A removable leg bolts under each corner of a welded steel table, and this piece gives it something to bolt to. Datum: the point where two ribs cross at right angles.

Each rib is 8 mm nominal, up to 8.9 mm, and has a downward-facing seat 122 mm long and 11 mm deep. Two tabs, 20 mm wide and 5 mm long, point down from each seat, centred 40 mm either side of the crossing. One rib may sit 0.5 mm off centre. The piece must stay within the seats, because fixture pins pass just above them.

The leg's flange is 110 mm square and lies flat against the underside. It has 11 mm holes on an 80 mm square for M10 bolts, whose ends reach 10 mm above the flange.

The leg pushes up with 5.5 kN. A caught foot adds a tilting moment of 830 N m. The legs come off for transport, with access from below only. We need 2000 a year.

With access only from below, the bolts need threads in the plate itself. At 10 mm thick it gives M10 one diameter of thread, fits the 11 mm seat and ends flush with the bolt tips, so nothing reaches the pins.

It is S355, 120 mm square with 8 mm corner radii, which leaves 1 mm at each end of the seat. The outline and four slots are laser cut. The four holes on the 80 mm square are then drilled and tapped in a jig.

Each slot is 22 x 9 mm, which takes the thickest rib and gives 2 mm of play along the tab. The tabs fill the upper 5 mm. The lower 5 mm is for a plug weld, kept below the face so the flange sits flat. Under 830 N m, two bolts 80 mm from the other pair share 10.4 kN, or 5.2 kN each; a diagonal push puts 7.3 kN on one.

The part in OpenSCAD (millimetres):

```openscad
// Mounting plate, centred under the crossing of the ribs; z = 0 is its underside, where the flange sits.

$fn = 96;

PLATE_T = 10;  // thickness
RIB_T = 8;
TAB_W = 20;
RIB_PLAY = 1;  // across slots and crossings, for rib plate up to 0.9 over size (EN 10029 class A)
MOUNT_W = 120;
PLUG_SPAN = 80;  // two tabs on each rib are plug welded in the mounting plate
SEAT_PLAY = 2;
CORNER_R = 8;
BOLT_D = 10;
BOLT_SQUARE = 80;
SLOT_W = RIB_T + RIB_PLAY;
BOLTS = [for (y = [-1, 1], x = [-1, 1]) [x * BOLT_SQUARE / 2, y * BOLT_SQUARE / 2]];
eps = 0.01;

module mounting_blank() {
    linear_extrude(PLATE_T)
        difference() {
            offset(r = CORNER_R)
                square(MOUNT_W - 2 * CORNER_R, center = true);
            for (a = [0 : 90 : 270])  // slots for the rib tabs and their plug welds
                rotate(a)
                    translate([PLUG_SPAN / 2, 0])
                        square([TAB_W + SEAT_PLAY, SLOT_W], center = true);
        }
}

difference() {
    mounting_blank();
    for (p = BOLTS)
        translate([p[0], p[1], -eps])
            cylinder(d = BOLT_D, h = PLATE_T + 2 * eps);  // tapped M10
}
```
